- Carries a gooseneck lamp on its stand, lets it swivel, and leads the mains cord out of the arm.
- Datum: the shoulder that rests on the bearing, z = 0, arm upwards.
- Bearing: 12.8 mm bore, 50 mm deep, 21.6 mm top face. Brackets for standard 12.7 mm pins must also fit.
- An M5 set screw with a 2.4 mm nylon tip enters radially at z = −36. It retains and brakes the pin.
- Arm: a collar 21.5 mm across seats at z = 28, with an M16 × 1 socket 16 mm deep, whose floor presses the cord's grip home.
- Cord: 6.2 mm, bend radius 25 mm or more, leaving at the back above the shoulder. It has a rubber guard 9.3 mm across, and a slit grip 11 mm long, tapering from 12 to 9 mm over 8 mm.
- Bending 27 N m.
- 3,000 a year.

The cord cannot run down through the shank: a 9 mm bore would break into the set screw's groove, whose floor is 8 mm across. So a blind 9 mm bore comes down from the top and meets a second one at z = 25, which slants out at 35° through the back of the 21 mm head. The cord leaves above the shoulder, and the shank stays solid.

The shank is 12.7 × 48 mm. If it bears only at its ends, about 8 N m reaches the groove's 50 mm³: 160 MPa, moderate for 11SMnPb30. The groove is 5.4 mm wide, so the 5 mm screw enters with little lift.

The head is 28 mm high to make room for the slanting bore. Above it stands an M16 × 1 spigot, 13 mm long, which leaves 3 mm in the collar for the end of the grip. A 2 mm thread relief lets the collar seat flat. The top bore opens in a cone from 9 to 12 mm over 8 mm, in which a pull on the cord wedges the grip tighter.

The pin is turned, then drilled at the slant, and blackened.

The model, in OpenSCAD:

```openscad
// Mounting pin.

$fn = 96;

PIN_D = 12.7;  // standard 1/2 in lamp mounting pin
PIN_L = 48;
PIN_HEAD_D = 21;
PIN_HEAD_H = 28;
GROOVE_D = 8;  // the set screw in it keeps the lamp on its stand and brakes the swivel
GROOVE_W = 5.4;
GROOVE_Z = -36;
SPIGOT_D = 16;
SPIGOT_L = 13;
RELIEF_D = 14.6;
RELIEF_W = 2;
PIN_TOP = PIN_HEAD_H + SPIGOT_L;
CORD_WAY = 9;  // the cord leaves down the back on a bend of R 25; its two bores cross at CORD_Z
CORD_SLANT = 35;
CORD_Z = 25;
CORD_PAST = 1.5;
GUARD_L = 35;
GRIP_D = 12;
GRIP_CONE = 8;

shank = PIN_D / 2;
head = PIN_HEAD_D / 2;
spigot = SPIGOT_D / 2;
bore = CORD_WAY / 2;

module pin() {
    rotate_extrude()
        polygon([
            [0, -PIN_L], [shank - 1, -PIN_L], [shank, 1 - PIN_L],
            [shank, GROOVE_Z - GROOVE_W / 2], [GROOVE_D / 2, GROOVE_Z - GROOVE_W / 2],
            [GROOVE_D / 2, GROOVE_Z + GROOVE_W / 2], [shank, GROOVE_Z + GROOVE_W / 2],
            [shank, 0], [head, 0], [head, PIN_HEAD_H - 0.5], [head - 0.5, PIN_HEAD_H],
            [RELIEF_D / 2, PIN_HEAD_H], [RELIEF_D / 2, PIN_HEAD_H + RELIEF_W],
            [spigot, PIN_HEAD_H + RELIEF_W], [spigot, PIN_TOP - 0.7], [spigot - 0.7, PIN_TOP],
            [GRIP_D / 2, PIN_TOP], [bore, PIN_TOP - GRIP_CONE],
            [bore, CORD_Z - CORD_PAST], [0, CORD_Z - CORD_PAST],
        ]);
}

module cord_bore() {
    translate([0, 0, CORD_Z])
        rotate([180 + CORD_SLANT, 0, 0])  // z runs down and out along the slanting bore
            translate([0, 0, -CORD_PAST])
                cylinder(r = bore, h = GUARD_L);
}

difference() {
    pin();
    cord_bore();
}
```
